This is the middle section of a micro servo's three-part case. It holds motor, angle sensor and gear pin in line. Heights z are from the case's underside; x runs from its middle to the output end.

- Seams at z 5 and z 15. Outside 23 x 12.2 mm at z 15, inside a 23.5 x 12.5 cut-out throughout. The cover's inner faces are 20.8 x 10.0 apart.
- Motor, x -5.4, from below: Ø10, 8 over flats facing ±x, shoulder at z 13.9, nose Ø4 x 0.6.
- Sensor, x 5.4, from below: Ø9 x 3.5, top at z 13.9, bush Ø2.2 to z 16, pegs Ø1 x 0.8 at y ±3.2.
- Steel pin Ø1.2, x -0.3, lower end at z 13.7; its first gear runs at z 15.2.
- Screws Ø1 at x ±10.1, y ±4.7.
- Circuit board's top at z 7.3, x -1.2 to 10.25; 9.8 wide up to x 4.35, then 6.1. Its corners must be kept down.
- Three 1 mm wires, stacked from z 1.1 in the cap's 1.05 mm end slot, need gripping.
- 200,000 a year.

The lower seats of all three gear axes go into one deck, z 13.9 to 15, so their spacing there depends on one piece. ABS is moulded round cores from both ends, with 1.1 mm walls and 0.5 degree draft. The two Ø1.7 pockets beside the cross wall stand at x 0.75 and reach back to x -0.10, which clears the ledges below them, ending at x -0.15, by 0.05 mm. At x 0.65 they would reach 0.05 mm over the ledges, and the lower core would catch.

The deck has bores of 4.01 for the motor's nose and 2.21 for the bush, and a 1.18 blind seat that grips the pin. A 0.2 mm pad above and the cross wall below make that seat 1.5 mm deep, and the pad is the first gear's thrust face.

The motor is as wide as the 10 mm room, so shallow hollows in the side walls, Ø10.3 at the mouth, give it play. The cross wall and two ribs stand 0.05 mm off its flats and take its torque.

Ledges end 0.2 mm above the board's corners. Lips 0.6 mm high locate the cover with 0.04 mm play. At the output end a tongue reaches down to z 3.7 and squeezes the 3 mm stack of wires to 2.6.

The part in build123d (millimetres):

```python
"""Middle body."""

from math import radians, tan
from build123d import *

CASE_L, CASE_W, CORNER_R = 23, 12.2, 0.4  # at the upper seam
WALL = 1.1
DRAFT = 0.5
LOWER_SEAM = 5
UPPER_SEAM = 15
SEAM_BREAK = 0.1
SPREAD = 2 * (UPPER_SEAM - LOWER_SEAM) * tan(radians(DRAFT))  # the lower seam is wider by the draft
GEAR_DECK = UPPER_SEAM - WALL  # underside of the body's deck
OUTPUT_X, PIN_CENTRES = 5.4, 5.7
MOTOR_CENTRES = 5.1
PIN_X = OUTPUT_X - PIN_CENTRES
MOTOR_X = PIN_X - MOTOR_CENTRES
SCREW_X = 10.1
SCREW_Y = 4.7
SCREW_HOLE_D = 1.2
POST_R = 1.45
POST_FOOT_R = 1.9
RIB_T = 1.2
RIB_REACH = 1.2
MOTOR_RIB_Y = 1.4
MOTOR_RIB_H = 2.8
LIP_T, LIP_H, SIDE_LIP_L, SIDE_LIP_X, END_LIP_L = 0.8, 0.6, 5, 5.6, 5
SEAM_PLAY, LEAD_IN = 0.04, 0.3
SEAT_H, SEAT_POCKET_D, SEAT_POCKET_AT = 2, 1.7, (0.75, 4)  # the pockets clear the ledges below them, so that the lower core draws
ROOM_R, FLOOR_R = 0.28, 0.25
LEDGE_X, LEDGE_R = 7, 4.85
GEAR_PAD_D, GEAR_PAD_H = 2.4, 0.2
PIN_D = 1.2
PIN_Z = 13.7
PIN_PRESS = 0.02
LOCATING_PLAY = 0.01
BORE_LEAD_IN = 0.2
GEAR_1_Z = UPPER_SEAM + GEAR_PAD_H
MOTOR_FLATS = 8
MOTOR_PLAY = 0.05
MOTOR_SEAT_D = 10.3
MOTOR_NOSE_D = 4
POT_D = 9
POT_BUSH_D = 2.2
POT_PEG_D = 1
POT_PEG_Y = 3.2
POT_PLAY = 0.1
BOARD_T = 0.8
BOARD_Z = 6.5
BOARD_PLAY = 0.2
LEAD_D, LEAD_Z, SLOT_W = 1, 1.6, 1.05
LEAD_PINCH = 0.4  # the body's tongue squeezes the three wires by this much, as their strain relief
SLOT_Z0 = LEAD_Z - LEAD_D / 2
SLOT_Z1 = SLOT_Z0 + 3 * LEAD_D - LEAD_PINCH
ON = (Align.CENTER, Align.CENTER, Align.MIN)
UNDER = (Align.CENTER, Align.CENTER, Align.MAX)


def level(z):
    return Plane.XY.offset(z)


def mirrored(x, y):
    return [(i * x, j * y) for i in (1, -1) for j in (1, -1)]


SCREWS = mirrored(SCREW_X, SCREW_Y)


def drafted(sketch, height):
    """Prisms of the sketch whose sides lean in by the draft, away from the sketch."""
    prisms = []
    for face in sketch.faces():
        with BuildPart() as prism:
            extrude(face, abs(height), dir=(0, 0, height))
            sides = [f for f in prism.faces() if abs(f.normal_at().Z) < 0.5]
            draft(sides, Plane(origin=face.center(), z_dir=(0, 0, height)), DRAFT)
        prisms.append(prism.part)
    return prisms


def room(sketch, height):
    """A drafted hollow whose floor, away from the sketch, is rounded all about."""
    prism = drafted(sketch, height)[0]
    return prism.solid().fillet(FLOOR_R, prism.edges().group_by(Axis.Z)[-1 if height > 0 else 0])


def case_outline(z, spread=0):
    with BuildSketch(level(z)) as outline:
        RectangleRounded(CASE_L + spread, CASE_W + spread, CORNER_R)
    return outline.sketch


def corner_blocks(z, r):
    """The four corners of the case, each rounded with r about its screw."""
    size = 4 * POST_FOOT_R
    with BuildSketch(level(z)) as blocks:
        with Locations(mirrored(SCREW_X - r + size / 2, SCREW_Y - r + size / 2)):
            RectangleRounded(size, size, r)
    return blocks.sketch


def room_outline(z, spread=0, post_r=POST_R):
    """The inside of the case, between its walls and screw posts."""
    with BuildSketch(level(z)) as outline:
        Rectangle(CASE_L + spread - 2 * WALL, CASE_W + spread - 2 * WALL)
        add(corner_blocks(0, post_r), mode=Mode.SUBTRACT)
        x, y = CASE_L / 2 - WALL + spread / 2, CASE_W / 2 - WALL + spread / 2
        fillet([v for v in outline.vertices() if abs(v.X) > x - 0.01 or abs(v.Y) > y - 0.01], ROOM_R)
    return outline.sketch


def motor_seat(z):
    """A shallow hollow in each side wall gives the motor its play"""
    with BuildSketch(level(z)) as seat:
        with Locations((MOTOR_X, 0)):
            Circle(MOTOR_SEAT_D / 2)
            Rectangle(MOTOR_FLATS / 2, 2 * MOTOR_SEAT_D, mode=Mode.INTERSECT)
    return seat.sketch


def circles_at(edges, z, d):
    """The round edges of diameter d at height z."""
    return [e for e in edges.filter_by(GeomType.CIRCLE) if abs(e.center().Z - z) < 0.001 and abs(2 * e.radius - d) < 0.001]


seat_z, ledge_z = GEAR_DECK - SEAT_H, BOARD_Z + BOARD_T + BOARD_PLAY
cross_wall_x = MOTOR_X + MOTOR_FLATS / 2 + MOTOR_PLAY
end_x, side_y = CASE_L / 2 - WALL, CASE_W / 2 - WALL
from_left = (Align.MIN, Align.CENTER)
with BuildPart() as body:
    add(drafted(case_outline(LOWER_SEAM, SPREAD), UPPER_SEAM - LOWER_SEAM))
    chamfer(body.edges().group_by(Axis.Z)[-1], SEAM_BREAK)
    add(room(room_outline(LOWER_SEAM, SPREAD), GEAR_DECK - LOWER_SEAM), mode=Mode.SUBTRACT)
    add(drafted(motor_seat(LOWER_SEAM), GEAR_DECK - LOWER_SEAM), mode=Mode.SUBTRACT)

    # Potentiometer seat, whose cross wall keys the motor and carries the gear pin
    with BuildSketch(level(seat_z)):
        with Locations((cross_wall_x, 0)):
            Rectangle(end_x + WALL / 2 - cross_wall_x, CASE_W - WALL, align=from_left)
        with Locations((OUTPUT_X, 0)):
            Circle((POT_D + POT_PLAY) / 2, mode=Mode.SUBTRACT)
        with Locations(SEAT_POCKET_AT, (SEAT_POCKET_AT[0], -SEAT_POCKET_AT[1])):
            Circle(SEAT_POCKET_D / 2, mode=Mode.SUBTRACT)
    extrude(amount=SEAT_H)
    chamfer(circles_at(body.edges(), seat_z, POT_D + POT_PLAY), LEAD_IN)
    # Ledges over the board's four corners
    with BuildSketch(level(seat_z), mode=Mode.PRIVATE) as ledges:
        with Locations((LEDGE_X, 0)):
            Rectangle(end_x + WALL / 2 - LEDGE_X, CASE_W - WALL, align=from_left)
        with Locations((OUTPUT_X, 0)):
            Circle(LEDGE_R, mode=Mode.SUBTRACT)
        with Locations([(cross_wall_x, side * (side_y - RIB_REACH / 4)) for side in (1, -1)]):
            Rectangle(RIB_T, 1.5 * RIB_REACH, align=from_left)
    add(drafted(ledges.sketch, ledge_z - seat_z))
    # Two ribs bear on the motor's outer flat
    rib_x = MOTOR_X - MOTOR_FLATS / 2 - MOTOR_PLAY
    with BuildSketch(Plane.XZ.offset(MOTOR_RIB_Y), Plane.XZ.offset(-MOTOR_RIB_Y)):
        rib_z, wall_x = GEAR_DECK - MOTOR_RIB_H, -end_x - WALL / 2
        Polygon((wall_x, rib_z), (rib_x - LEAD_IN, rib_z), (rib_x, rib_z + 2 * LEAD_IN), (rib_x, GEAR_DECK), (wall_x, GEAR_DECK), align=None)
    extrude(amount=RIB_T / 2, both=True)

    # Lips that locate the cover
    with BuildSketch(level(UPPER_SEAM)):
        with Locations(mirrored(SIDE_LIP_X, side_y - SEAM_PLAY - LIP_T / 2)):
            Rectangle(SIDE_LIP_L, LIP_T)
        with Locations([(side * (end_x - SEAM_PLAY - LIP_T / 2), 0) for side in (1, -1)]):
            Rectangle(LIP_T, END_LIP_L)
    extrude(amount=LIP_H)
    lip_tops = body.edges().group_by(Axis.Z)[-1]
    chamfer([e for e in lip_tops if abs(e.center().X) > end_x - LIP_T / 4 or abs(e.center().Y) > side_y - LIP_T / 4], LEAD_IN)
    # Thrust pad and blind seat of the gear pin, which the cover's seat traps from above
    with Locations((PIN_X, 0, UPPER_SEAM)):
        Cylinder(GEAR_PAD_D / 2, GEAR_PAD_H, align=ON)
    with Locations((PIN_X, 0, PIN_Z)):
        Cylinder((PIN_D - PIN_PRESS) / 2, GEAR_1_Z - PIN_Z, align=ON, mode=Mode.SUBTRACT)
    chamfer(circles_at(body.edges(), GEAR_1_Z, PIN_D - PIN_PRESS), BORE_LEAD_IN)
    # Deck holes for the motor's nose and the potentiometer's bush and pegs
    nose_hole, bush_hole, peg_hole = MOTOR_NOSE_D + LOCATING_PLAY, POT_BUSH_D + LOCATING_PLAY, POT_PEG_D + POT_PLAY
    with BuildSketch(level(GEAR_DECK)):
        with Locations((MOTOR_X, 0)):
            Circle(nose_hole / 2)
        with Locations((OUTPUT_X, 0)):
            Circle(bush_hole / 2)
        with Locations((OUTPUT_X, POT_PEG_Y), (OUTPUT_X, -POT_PEG_Y)):
            Circle(peg_hole / 2)
    extrude(amount=WALL, mode=Mode.SUBTRACT)
    chamfer([e for d in (nose_hole, bush_hole, peg_hole) for e in circles_at(body.edges(), GEAR_DECK, d)], BORE_LEAD_IN)
    # Screw holes, drafted from both ends
    half = (UPPER_SEAM - LOWER_SEAM) / 2
    mouth_r = SCREW_HOLE_D / 2 + half * tan(radians(DRAFT))
    with Locations([(x, y, LOWER_SEAM + half) for x, y in SCREWS]):
        Cone(SCREW_HOLE_D / 2, mouth_r, half, align=ON, mode=Mode.SUBTRACT)
        Cone(mouth_r, SCREW_HOLE_D / 2, half, align=UNDER, mode=Mode.SUBTRACT)
    # A tongue enters the cap's slot and pinches the lead
    with Locations(((CASE_L + SPREAD - WALL) / 2, 0, SLOT_Z1)):
        Box(WALL, SLOT_W - SEAM_PLAY, LOWER_SEAM - SLOT_Z1, align=ON)

result = body.part
```
